Everything in a robot's chest stands on this plate, which turns with the waist. Take the waist drive's output face as z = 0 and its upright axis as the centre.

The output has an 82 mm pilot, six M6 threads on a 62 mm circle, a 5 mm dowel and a hollow middle for cables; the gear's 92 mm nose begins 3 mm below the face. Two shoulder posts stand with their feet at z = -0.5, from 49 to 99 mm to each side. Each has M8 threads at x = ±36, 57 and 91 mm out, and 6 mm dowels at x = ±36, 74 mm out. Sheet walls and covers are screwed to the front and back faces at x = ±56, 55 and 78 mm to each side, at z = -6.5. An arm stretched sideways with its load bends the plate with 230 N m at the foot's inner end. Yearly need: 100.

The posts' feet lie half a millimetre below the output face, so a flat plate on top of the gear would be too high. I let the gear's nose into the plate instead: a 93 mm pocket from below, and between the feet a block that rises 11 mm. That leaves 10.5 mm of metal over the output for its six screws and dowel.

The rest is 12 mm thick, 112 by 198 mm. The weakest line is the narrow strip between foot and block: 230,000 N mm over 112 × 12² / 6 = 2,688 mm³ gives 86 MPa, well within 7075.

Eight 9 mm holes take the posts' screws from below, and four reamed holes their dowels. The M4 threads for walls and covers go 10 mm into the front and back faces, at half the plate's thickness. A 22 mm hole in the middle passes the cables. It is milled from plate on both faces.

CAD program (build123d, mm):

```python
"""Chest floor."""

import math
from collections import namedtuple
from functools import cache
from build123d import *

PITCH = {2: 0.4, 2.5: 0.45, 3: 0.5, 4: 0.7, 5: 0.8, 6: 1, 8: 1.25}  # ISO 261 coarse
CLEAR = {2: 2.4, 2.5: 2.9, 3: 3.4, 4: 4.5, 5: 5.5, 6: 6.6, 8: 9}  # ISO 273 medium
SINK = {2: 4.5, 2.5: 5.5, 3: 6.5, 4: 8, 5: 9.5, 6: 11, 8: 14.5}  # counterbores
LEAD = 0.5
PIN_PLAY = 0.02
X, Y, Z = Vector(1, 0, 0), Vector(0, 1, 0), Vector(0, 0, 1)
DOWN = (Align.CENTER, Align.CENTER, Align.MAX)
CUT = Mode.SUBTRACT


def frame(origin=(0, 0, 0), z=Z, x=None):
    """A place at origin whose z axis points along z."""
    z = Vector(z).normalized()
    return Location(Plane(origin, x_dir=x if x is not None else X - z * z.X if abs(z.X) < 0.9 else Y - z * z.Y, z_dir=z))


def polar(r, angle):
    return r * math.cos(math.radians(angle)), r * math.sin(math.radians(angle))


def circle_of(diameter, count, start=0.0, z=0.0, way=1):
    """Places on a bolt circle at height z, looking up (1) or down (-1)."""
    return [frame((*polar(diameter / 2, start + 360 * k / count), z), Z * way) for k in range(count)]


def within(at, spots):
    return [at * s for s in spots]


def lifted(spots, height):
    return [s * Pos(0, 0, height) for s in spots]


def outline(points, plane=Plane.XY):
    """A face through points (u, v); a third number is the radius of that corner."""
    face = Face(Wire.make_polygon([Vector(p[0], p[1]) for p in points]))
    for u, v, r in (p for p in points if len(p) > 2 and p[2]):
        face = face.fillet_2d(r, [face.vertices().sort_by_distance((u, v, 0))[0]])
    return plane.location * (face if face.normal_at().Z > 0 else -face)


def half_section(points):
    """The face that a round piece is revolved from, through points (diameter, z)."""
    return outline([(p[0] / 2, *p[1:]) for p in points], Plane.XZ)


def brick(x0, x1, y0, y1, z0, z1):
    return Solid.make_box(abs(x1 - x0), abs(y1 - y0), abs(z1 - z0), Plane((min(x0, x1), min(y0, y1), min(z0, z1))))


def holes(spots, diameter, depth):
    """Plain holes, down from each spot."""
    with Locations(*spots):
        Cylinder(diameter / 2, depth, align=DOWN, mode=CUT)


def tapped(spots, size, depth):
    """Blind threads: the tap drill goes three pitches further, and ends in its point."""
    core, floor = size - PITCH[size], depth + 3 * PITCH[size]
    tool = Solid.revolve(half_section([(0, 0), (size, 0), (size, -depth), (core, -depth), (core, -floor), (0, -floor - 0.3 * core)]), 360, Axis.Z)
    add([tool.moved(s) for s in spots], mode=CUT)


def prism(face, way):
    return Solid.extrude(face, Vector(way))


def upright(face, z0, z1):
    return prism(Pos(0, 0, z0) * face, (0, 0, z1 - z0))


def oblong(u0, u1, v0, v1, r=0):
    return outline([(u0, v0, r), (u1, v0, r), (u1, v1, r), (u0, v1, r)])


BEARINGS = {"6803": (17, 26, 5), "6804": (20, 32, 7), "6805": (25, 37, 7), "6806": (30, 42, 7)}  # ISO 15: bore, outside, width


class Module(namedtuple("Module", "size nose output cup out_circle out_screw dowel circle screw screws body reducer stator gap stack bearing seal "
                                  "tube brake board board_circle board_screw cover ratio rated peak gear_peak tilt motor grams like gear_rated", defaults=[None, None])):
    name = property(lambda m: f"{m.size}L" if m.like and m.like.size == m.size else str(m.size))
    own_shaft = property(lambda m: not m.like or m.stack != m.like.stack)
    pilot = property(lambda m: max(m.stator, m.cup - 1))  # the reducer's recess for the bearing plate
    flange = property(lambda m: m.reducer - 9)  # the face under the mounting screws' heads
    mount = property(lambda m: m.reducer + 8)  # the face that lies on the link
    seat = property(lambda m: BEARINGS[m.bearing][0])
    race = property(lambda m: BEARINGS[m.bearing][1])
    width = property(lambda m: BEARINGS[m.bearing][2])
    front = property(lambda m: m.reducer + 3.5)  # front bearing
    coil = property(lambda m: m.reducer + 7)  # stator
    rear = property(lambda m: m.coil + m.stack + 1)  # rear bearing
    back = property(lambda m: m.rear + m.width + 2.5)  # back of the housing
    deck = property(lambda m: m.back + m.brake + 4.5)  # drive board
    length = property(lambda m: m.deck + 1.6 + m.cover)
    out_holes = property(lambda m: circle_of(m.out_circle, 6))
    dowel_hole = property(lambda m: circle_of(m.out_circle, 1, 30))
    mount_holes = property(lambda m: circle_of(m.circle, m.screws, 180 / m.screws))
    tie_holes = property(lambda m: circle_of(m.circle, 2))
    board_holes = property(lambda m: circle_of(m.board_circle, 3, 90, way=-1))
    brake_holes = property(lambda m: circle_of(m.board_circle, 3, 0, way=-1))
    brake_lead = property(lambda m: polar(m.board_circle / 2 - 1, 60))
    disc = property(lambda m: min(m.board_circle - 8, 2 * m.lead_way - 8))  # of the brake
    end = property(lambda m: m.back + m.brake)  # back of the brake
    flats = property(lambda m: m.seat - 2.2)  # across the two flats on the rotor shaft, which drive the brake's disc
    output_track = property(lambda m: m.tube + 8)  # diameters on which the two sensors read
    motor_track = property(lambda m: m.tube + 20)
    window = property(lambda m: 14 if m.size > 100 else m.size // 9)  # half the width of the cover's window
    lead_way = property(lambda m: (m.like or m).stator / 2 - 4)  # the motor's leads pass the housing's back here, on -y


LARGE = Module(size=110, nose=92, output=82, cup=64, out_circle=62, out_screw=6, dowel=5, circle=101, screw=4, screws=8, body=88, reducer=33, stator=76, gap=46, stack=22, bearing="6805",
               seal=32, tube=19, brake=10, board=84, board_circle=70, board_screw=3, cover=8.4, ratio=160, rated=87, peak=229, gear_peak=229, tilt=258, motor=(0.75, 2.2),
               grams=(560, 640, 110, 330, 110, 260))
PILOT = 1.5
CHEST = 356


def lead_in(at, diameter):
    """Chamfers the mouth of a bore."""
    with Locations(at):
        Cone(diameter / 2 - 0.2, diameter / 2 + LEAD, LEAD + 0.2, align=DOWN, mode=CUT)


def output_seat(m, at, thick, way, sink=0):
    """H7 recess, screw holes, dowel hole and cable way for the output whose face is at."""
    holes([at], m.output, PILOT)
    lead_in(at * frame((0, 0, -PILOT), -Z), m.output)
    holes(within(at, lifted(m.out_holes, thick)), CLEAR[m.out_screw], thick)
    if sink:
        holes(within(at, lifted(m.out_holes, thick)), SINK[m.out_screw], sink)
    holes(within(at, lifted(m.dowel_hole, thick)), m.dowel + PIN_PLAY, thick)
    holes([at * Pos(0, 0, thick)], way, thick)


CHEEK = 16
CHEEK_BOLTS = 36
FOOT_PIN = 6
YAW_Z = 298.5
FLOOR = 12
PITCH_Y = 140
CAGE_X = 56
POST_FLAT = 58
YAW_FACE = Pos(0, 0, YAW_Z)
FLOOR_TOP = CHEST - POST_FLAT
CHEST_CHEEK_Y = PITCH_Y - LARGE.mount - CHEEK / 2
CAGE_SCREWS = [frame((s * CAGE_X, y, FLOOR_TOP - FLOOR / 2), X * s) for s in (1, -1) for y in (-55, 55)]
SHELL_SCREWS = [frame((s * CAGE_X, y, FLOOR_TOP - FLOOR / 2), X * s) for s in (1, -1) for y in (-78, 78)]
POST_TOE = 50
POST_FEET = [frame((x, -POST_FLAT, z), -Y) for x in (-CHEEK_BOLTS, CHEEK_BOLTS) for z in (-CHEEK / 2, 8 - POST_TOE)]
POST_PINS = [frame((x, -POST_FLAT, -POST_TOE / 2), -Y) for x in (-CHEEK_BOLTS, CHEEK_BOLTS)]


def shoulder_post_place(side):
    return frame((0, side * (PITCH_Y - LARGE.mount), CHEST), Y * side, X * -side)


def chest_bolts(spots=POST_FEET):
    return [s for side in (-1, 1) for s in within(shoulder_post_place(side), lifted(spots, FLOOR))]


@cache
def make_chest_floor():
    """Drawn with the waist drive's output face at z = 298.5, not 0. Between the posts' feet it rises over the nose of that drive's gear."""
    hub = PITCH_Y - LARGE.mount - POST_TOE - 0.5
    with BuildPart() as part:
        add(upright(oblong(-CAGE_X, CAGE_X, -CHEST_CHEEK_Y - CHEEK / 2, CHEST_CHEEK_Y + CHEEK / 2, 6), FLOOR_TOP - FLOOR, FLOOR_TOP))
        add(brick(-CAGE_X, CAGE_X, -hub, hub, FLOOR_TOP, YAW_Z + FLOOR - PILOT))
        holes([YAW_FACE * Pos(0, 0, -PILOT)], LARGE.nose + 1, FLOOR)
        output_seat(LARGE, YAW_FACE, FLOOR - PILOT, 22)
        holes(chest_bolts(), CLEAR[8], FLOOR)
        holes(chest_bolts(POST_PINS), FOOT_PIN + PIN_PLAY, FLOOR)
        tapped(CAGE_SCREWS + SHELL_SCREWS, 4, 10)
    return part.part


result = make_chest_floor()
```
